Please design the spindle of a small outrunner motor that lifts a drone; 360,000 a year.

Zero is the motor's mounting face, with the propeller upward. Two bearings with a 3 mm bore sit at 0 to 3 mm and 17.5 to 20.5 mm, and their inner rings are pushed on. The bell, which carries the magnets and the propeller, has a 2.97 mm bore from 20.5 to 26 mm and is pressed on; nothing may stand above its top. Below the lower bearing come a 0.3 mm shim and a DIN 6799 clip, size 2.3, 0.6 mm thick. A circuit board lies 6 mm below zero.

Thrust pulls the bell up with 7.7 N at up to 9,000 rpm. Motor torque goes from the magnets through the bell to the propeller. The motor is open to damp air and dust.

Torque bypasses the shaft, so it has only to guide the bell and hold it down. Stainless 303 turns freely and stands damp air without plating. Both ends are turned close to the collet, then the diameter is ground to 3 mm for the bearings and for the 0.03 mm press in the bell.

The shaft runs from −2.1 to 26 mm, 28.1 mm in all, and ends flush with the bell. The upper end has a 0.3 mm chamfer to start the press, the lower one 0.2 mm to start the bearing.

The clip's groove is 2.3 mm in diameter and lies from −0.35 to −1.0 mm. With clip and shim in place this leaves 0.1 mm of end play. Thrust pulls the clip against the lower bearing: 7.7 N on the 4.15 mm² core at the groove is 1.9 MPa. Behind the groove, 1.1 mm of shaft remains to back the clip, well clear of the board.

The part in CadQuery (millimetres):

```python
"""Motor shaft."""

import cadquery as cq

BEARING_Z = (0, 17.5)
BEARING_683 = (3, 7, 3)
SHAFT_Z = (-2.1, 26)
CLIP = (2.3, 6, 0.6)
SHIM = (4.2, 0.3)
SHAFT_R, GROOVE_Z = BEARING_683[0] / 2, (BEARING_Z[0] - SHIM[1] - CLIP[2] - 0.1, BEARING_Z[0] - SHIM[1] - 0.05)
profile = [
    (0, SHAFT_Z[0]),
    (SHAFT_R - 0.2, SHAFT_Z[0]),
    (SHAFT_R, SHAFT_Z[0] + 0.2),
    (SHAFT_R, GROOVE_Z[0]),
    (CLIP[0] / 2, GROOVE_Z[0]),
    (CLIP[0] / 2, GROOVE_Z[1]),
    (SHAFT_R, GROOVE_Z[1]),
    (SHAFT_R, SHAFT_Z[1] - 0.3),
    (SHAFT_R - 0.3, SHAFT_Z[1]),
    (0, SHAFT_Z[1]),
]

result = cq.Workplane("XZ").polyline(profile).close().revolve(360, (0, 0), (0, 1))
```
